A front cover stands proud of the shell of a pipetting head and leaves an open ledge along its top. This part closes the ledge. Take the cover's top edge as height zero.

- Cover: 3 mm wall, 114 mm across the front and 100 mm along the left side. Outside corner radii are 36 mm on the left and 13 mm on the right.
- Head shell behind: its left face lies 12 mm in from the cover's, its front face 16 mm back, with a corner of 30 mm radius between.
- A coloured trim strip sits on top, with its underside at height 9 mm and its outer edge 7 mm inside the cover's outline at the left and front. Its two ends are flush with the cover's.
- Drips and wiping cloths must run off, not catch.
- It joins the cover and the shell without visible screws.
- Colour to match the white covers; wiped with ethanol. Quantity 150 a year.

The ledge is an L in plan, 12 mm wide at the side and 16 mm in front, with different curves inside and out. Sheet cannot follow that and slope as well, so the brow is printed in white PA12 powder.

The lowest 3 mm rise straight from the cover's outline and continue its face. The next 6 mm lean in by 5 mm at the left and front, so liquid runs off outwards; the two ends stay upright. At the top the side is still 7 mm wide. The trim needs 5 mm of that, which leaves a 2 mm step along its outer edge.

The part is solid. It is only 9 mm high, and a full underside and back give broad faces for glue on the cover's edge and the shell. It thereby also ties the cover to the shell.

CAD program (FreeCAD, mm):

```python
"""Cover brow, drawn at its place in the machine: the cover's top edge is at z = 595."""

import FreeCAD as App
import Part
from FreeCAD import Vector

HEAD_X = -52
HEAD_W = 124
HEAD_FRONT = 386
HEAD_L = HEAD_X - HEAD_W / 2
COVER_X = (-126, -12)
COVER_Y = (370, 470)
COVER_Z = (316, 595)
COVER_R = 36


def outline(z, *corners):
    """A polygon; a third number rounds that corner."""
    points = [Vector(c[0], c[1], z) for c in corners]
    count = len(points)
    bends = []
    for i, (u, v, *radius) in enumerate(corners):
        corner = points[i]
        if radius:
            # all corners are square, so an arc starts and ends one radius away
            r = radius[0]
            before = (points[i - 1] - corner).normalize() * r
            after = (points[(i + 1) % count] - corner).normalize() * r
            inward = before + after
            middle = corner + inward - inward * (r / inward.Length)
            bends.append((corner + before, middle, corner + after))
        else:
            bends.append((corner,))
    edges = []
    for i, bend in enumerate(bends):
        if len(bend) == 3:
            edges.append(Part.Arc(*bend).toShape())
        edges.append(Part.LineSegment(bend[-1], bends[(i + 1) % count][0]).toShape())
    return Part.Wire(edges)


def cover_wall(inset=0):
    (left, right), (front, back) = COVER_X, COVER_Y
    return (left + inset, back), (left + inset, front + inset, COVER_R - inset), (right, front + inset, 13 - inset), (right, HEAD_FRONT)


def ledge(inset, z):
    """The plan between the front cover and the head's shell."""
    return outline(z, *cover_wall(inset), (HEAD_L, HEAD_FRONT, 30), (HEAD_L, COVER_Y[1]))


base = Part.Face(ledge(0, COVER_Z[1])).extrude(Vector(0, 0, 3))
brow = Part.makeLoft([ledge(0, COVER_Z[1] + 3), ledge(5, COVER_Z[1] + 9)], True, True)

result = base.fuse(brow).removeSplitter()
Part.show(result)
```
